This is the lifting blade of a two-blade rotor, 1.7 m across, at 1,600 rpm. The rotor lifts 150 N. We have no laminating, and we need 50 a year.

Datum is the blade bolt, 85 mm from the rotor's centre. The grip's slot is 14.1 mm wide, with its floor 19 mm inboard of the bolt. A 1.5 mm metal plate on each root face, reaching from 12 mm inboard to 42 outboard, and a bush of 12 mm diameter take the pull of 3.5 kN; with the plates the root is 14 thick. The plates are glued on, and three M3 bolts clamp them: 21 mm out and 7 toward the leading edge, 21 out and 5 toward the trailing edge, 35 out and 3 toward the leading edge.

To prevent flutter, the section's centre of mass must lie ahead of 25% chord. For that you may use a brass strip 6 × 4 × 650 mm, cross-drilled for 2 mm pins 40, 230, 420 and 610 mm from its inner end.

Spruce is light and strong along its grain, and a router shapes it from both sides without a mould. The blade runs 765 mm from its bolt. A 66 mm chord gives a mean lift coefficient of about 0.3, which leaves plenty for manoeuvres.

Balance sets the section. It is 9 mm thick and thickest at 20% of the chord, so the nose has room for the strip and the tail is light. A 6.2 mm groove, open below, starts 2.2 mm behind the leading edge. With 350 mm² of spruce at 42% and 24 mm² of brass at 8%, the centre of mass comes to 23%. The groove stops where the tip's sweep begins. Four 2.1 mm pin holes enter from the leading edge. The strip pulls outward with 0.13 kg × 0.495 m × (168 rad/s)² = 1.8 kN, too much for four pins in spruce, so it must also be glued in. Epoxy on its top and sides, 650 × 14 mm, carries this at 0.2 MPa, and fills the groove flush.

The root is 30 mm wide and faced to 11 mm for the two plates, with a 12.1 mm hole for the bush; it widens to full chord 80 mm out. At the groove's inner end the wood sees 3,500 N / 350 mm² = 10 MPa, against about 80. Paint keeps damp out.

The model, in CadQuery:

```python
"""Main blade."""

import math
import cadquery as cq

PLATE_T = 1.5
PIN_D = 2
ROTOR_D, BOLT_R, CHORD, ROOT_T, BLADE_NECK = 1700, 85, 66, 14, 80
NOSE = 0.29  # the share of a blade's chord that lies ahead of its bolt
CREST, MAIN_CREST = 0.3, 0.2  # where along its chord a section is thickest; the main blade has a full nose for its weight and a light tail
BUSH_BODY = 12
ROOT_SCREWS = ((21, -7), (21, 5), (35, -3))
WEIGHT, WEIGHT_L, WEIGHT_AT, WEIGHT_PINS, WEIGHT_PIN_L = (4, 6), 650, (85, -13.8, -2.8), (40, 230, 420, 610), 16  # a strip behind the leading edge, from the neck to the swept tip


def airfoil(plane, nose, chord, thick, blunt=0.0, crest=CREST):
    """A symmetric section, thickest at crest, with its leading edge at x = nose and a land at its trailing edge; blunt fills it out to a rounded pad."""
    upper, squeeze = [], crest / (1 - crest) / (CREST / (1 - CREST))
    for k in range(13):
        s = (1 - math.cos(math.pi * k / 12)) / 2
        u = s / (squeeze + (1 - squeeze) * s)
        wing = 5 * (0.2969 * math.sqrt(u) - 0.126 * u - 0.3516 * u ** 2 + 0.2843 * u ** 3 - 0.1036 * u ** 4)
        pad = 0.5 * (1 - abs(2 * s - 1) ** 4) ** 0.4
        upper.append((nose - s * chord, thick * (wing + (pad - wing) * blunt) + 0.4 * s))
    points = [plane.toWorldCoords(p) for p in upper[:0:-1] + [(x, -y) for x, y in upper]]
    return cq.Wire.assembleEdges([cq.Edge.makeSpline(points, parameters=list(range(len(points)))), cq.Edge.makeLine(points[-1], points[0])])


def blade(length, chord, thick, root_t, root_w, heel, land, neck, bolt_hole, crest=CREST):
    """Along X from its bolt, with the leading edge on -Y; its root is faced to the thickness land."""
    nose = NOSE * chord
    rows = [(-heel, root_w * 0.36, root_w * 0.72, 1), (-heel / 2, root_w / 2, root_w, 1), (0.35 * root_w, root_w / 2, root_w, 1),
            (neck * 0.55, nose * 0.95, chord * 0.66, 0.5), (neck * 0.8, nose, chord * 0.93, 0.12), (neck, nose, chord, 0), (length - chord * 0.4, nose, chord, 0), (length, nose * 0.45, chord * 0.8, 0)]
    wires = [
        airfoil(cq.Plane((x, 0, 0), (0, -1, 0), (-1, 0, 0)), lead, width,
                (thick + (root_t * 1.15 - thick) * blunt) * (0.6 if x == length else 1), blunt, crest)
        for x, lead, width, blunt in rows
    ]
    facing = cq.Workplane("XY").box(neck + root_w, 2 * chord, root_t - land / 2, centered=False)
    return (
        cq.Workplane(obj=cq.Solid.makeLoft(wires, True))
        .cut(facing.translate((-root_w, -chord, land / 2)))
        .cut(facing.translate((-root_w, -chord, -root_t)))
        .cut(cq.Workplane("XY").circle(bolt_hole / 2).extrude(land / 2, both=True))
    )


(x, y, z), (high, wide), land = WEIGHT_AT, WEIGHT, ROOT_T - 2 * PLATE_T

root_screws = cq.Workplane("XY").pushPoints(ROOT_SCREWS).circle(3 / 2).extrude(land / 2, both=True)
weight_slot = (
    cq.Workplane("XY", origin=(x + WEIGHT_L / 2, y, z + high))
    .slot2D(WEIGHT_L + wide + 0.2, wide + 0.2)
    .extrude(-2 * high)
)
weight_pins = (
    cq.Workplane("XZ", origin=(x, -NOSE * CHORD, z + high / 2))
    .pushPoints([(at, 0) for at in WEIGHT_PINS])
    .circle((PIN_D + 0.1) / 2)
    .extrude(-(WEIGHT_PIN_L + 1.5))
)

result = (
    blade(ROTOR_D / 2 - BOLT_R, CHORD, 8.8, ROOT_T, 30, 12, land, BLADE_NECK, BUSH_BODY + 0.1, MAIN_CREST)
    .cut(root_screws)
    .cut(weight_slot)
    .cut(weight_pins)
)
```
